- Job: hold a liquid or solid sample for headspace gas chromatography, sealed by a crimped cap and heated.
- Heights from the standing plane: rim at 75 to 76 mm.
- Neck, for 20 mm crimp caps 7.5 mm deep over a 3 mm septum: flange 20 mm across, its edge ending 3.6 mm below the rim; neck 16.5 mm at most; bore 12.4 to 12.8 mm.
- Body drops into 23.5 mm oven pockets.
- Holds at least 20 ml to the brim; 17 g at most.
- Loads: 3 bar inside while hot (3.5 at most: the cap is scored to open by then), 7 bar once in a test, 150 N down on the rim in crimping.
- Goes cold into a hot oven, up to 180 °C open or sealed on a dry sample; sealed on up to 15 ml of liquid, up to 90 °C with methanol, 100 °C with ethanol, 125 °C with water and 150 °C with DMSO. Meets water, alcohols and DMSO and must add nothing to them.
- Contents visible, with 5, 10 and 15 ml shown; 40 x 14 mm to write on in pencil.
- Stands empty on a 1 in 6 slope.
- 5 million a year.

Heat, solvents and a clean sample call for borosilicate glass 3.3. At millions a year it is flame-formed from 23 mm drawn tube, which clears the pocket by 0.5 mm and gives 22.3 ml to the brim.

The nearly flat base sets the 1.2 mm wall: 0.75 × 0.3 × (7/1.2)² = 7.7 MPa at 3 bar. A 4.5 mm heel shortens the span that bends and still leaves a standing ring 14 mm across, so the vial tips only at about 1 in 5.3. The 7 bar test remains to be done.

On top, a rounded lip 16 mm across stands above a 25° bevel, so the crimping force goes into a narrow band of septum. The 15.5 mm neck leaves a 2.25 mm ledge for the folded cap, and the shoulder starts more than 8 mm below the rim, clear of the skirt.

The writing patch and the lines at 17, 32 and 47 mm are one coat of fired enamel, 0.02 mm proud, on the straight barrel.

CAD program (build123d, mm):

```python
"""Vial."""

from math import pi, radians, tan
from build123d import *

HEIGHT = 75.5
BARREL_D = 23
WALL = 1.2
HEEL_R = 4.5
HEEL_INNER_R = 4  # the melt rounds out the inside corner
PUSH_UP = 0.5  # hollow under the base, so that the vial stands on a ring
PUSH_UP_D = 12
PUSH_UP_R = 10  # blend at the edge of the hollow
LENS_D = 4  # low lens of glass inside, where the tube is melted shut
LENS_H = 0.3
RIPPLE_D = 6  # crest of the ring round the lens
RIPPLE_FOOT_D = 11.5  # where the ring runs out into the floor
RIPPLE_H = 0.2
RIPPLE_R = 3  # blends of lens and ring
FLANGE_D = 20
FLANGE_H = 3.6
FLANGE_R = 0.5
UNDER_ANGLE = 10  # slope of the face that the cap is folded under
BEVEL_ANGLE = 25
LIP_D = 16
LIP_H = 0.4
LIP_R = 0.6
BORE_D = 12.6
MOUTH_R = 0.9
NECK_D = 15.5
NECK_H = 9  # from the rim to the shoulder
NECK_R = 1.2
SHOULDER_ANGLE = 30
SHOULDER_R = 3.5
ENAMEL_T = 0.02
MARK_ML = 5
MARK_COUNT = 3
MARK_W = 1.5
MARK_ANGLE = 122  # from end to end, across the patch
PATCH_ANGLE = 80
PATCH_Z = 12
PATCH_H = 45
BARREL_R = BARREL_D / 2
ROOM_R = BARREL_R - WALL
FLOOR_Z = PUSH_UP + WALL
FLANGE_Z = HEIGHT - FLANGE_H
UNDER_Z = FLANGE_Z - (FLANGE_D - NECK_D) / 2 * tan(radians(UNDER_ANGLE))
BEVEL_Z = HEIGHT - LIP_H - (FLANGE_D - LIP_D) / 2 * tan(radians(BEVEL_ANGLE))
NECK_Z = HEIGHT - NECK_H
SLOPE = tan(radians(SHOULDER_ANGLE))
SHOULDER_Z = NECK_Z - (BARREL_D - NECK_D) / 2 * SLOPE
ROOM_Z = SHOULDER_Z - WALL * tan(radians(90 - SHOULDER_ANGLE) / 2)
THROAT_Z = ROOM_Z + (ROOM_R - BORE_D / 2) * SLOPE
HEEL_LOSS = 0.75  # height of barrel that the heel and the push-up take from the room
MARK_PITCH = MARK_ML * 1000 / (pi * ROOM_R**2)
MARK_LEVELS = [WALL + HEEL_LOSS + MARK_PITCH * (i + 1) for i in range(MARK_COUNT)]
ENAMEL = [(PATCH_Z + PATCH_H / 2, PATCH_H, PATCH_ANGLE), *[(z, MARK_W, MARK_ANGLE) for z in MARK_LEVELS]]
OUTSIDE = [
    (0, PUSH_UP),
    (LENS_D / 2, PUSH_UP, PUSH_UP_R),
    (PUSH_UP_D / 2, 0, PUSH_UP_R),
    (BARREL_R, 0, HEEL_R),
    (BARREL_R, SHOULDER_Z, SHOULDER_R),
    (NECK_D / 2, NECK_Z, NECK_R),
    (NECK_D / 2, UNDER_Z, NECK_R),
    (FLANGE_D / 2, FLANGE_Z, FLANGE_R),
    (FLANGE_D / 2, BEVEL_Z, FLANGE_R),
    (LIP_D / 2, HEIGHT - LIP_H, LIP_R),
    (LIP_D / 2 - LIP_H, HEIGHT, LIP_R),
]
INSIDE = [
    (0, FLOOR_Z + LENS_H),
    (LENS_D / 6, FLOOR_Z + LENS_H, RIPPLE_R),
    (LENS_D / 2, FLOOR_Z + RIPPLE_H, RIPPLE_R),
    (RIPPLE_D / 2, FLOOR_Z + RIPPLE_H, RIPPLE_R),
    (RIPPLE_FOOT_D / 2, WALL, RIPPLE_R),
    (ROOM_R, WALL, HEEL_INNER_R),
    (ROOM_R, ROOM_Z, SHOULDER_R - WALL),
    (BORE_D / 2, THROAT_Z, NECK_R + WALL),
    (BORE_D / 2, HEIGHT, MOUTH_R),
]

corners = OUTSIDE + INSIDE[::-1]
with BuildPart() as vial:
    with BuildSketch(Plane.XZ) as section:
        Polygon(*[corner[:2] for corner in corners], align=None)
        for r, z, radius in corners[1:-1]:
            fillet(section.vertices().sort_by_distance((r, z, 0))[0], radius)
    revolve(axis=Axis.Z)

    # Writing patch and fill lines, symmetric about the front
    for z, height, angle in ENAMEL:
        with BuildSketch(Plane.XZ.rotated((0, 0, -90 - angle / 2))):
            with Locations((BARREL_R, z)):
                Rectangle(2 * ENAMEL_T, height)
        revolve(axis=Axis.Z, revolution_arc=angle)

result = vial.part
```
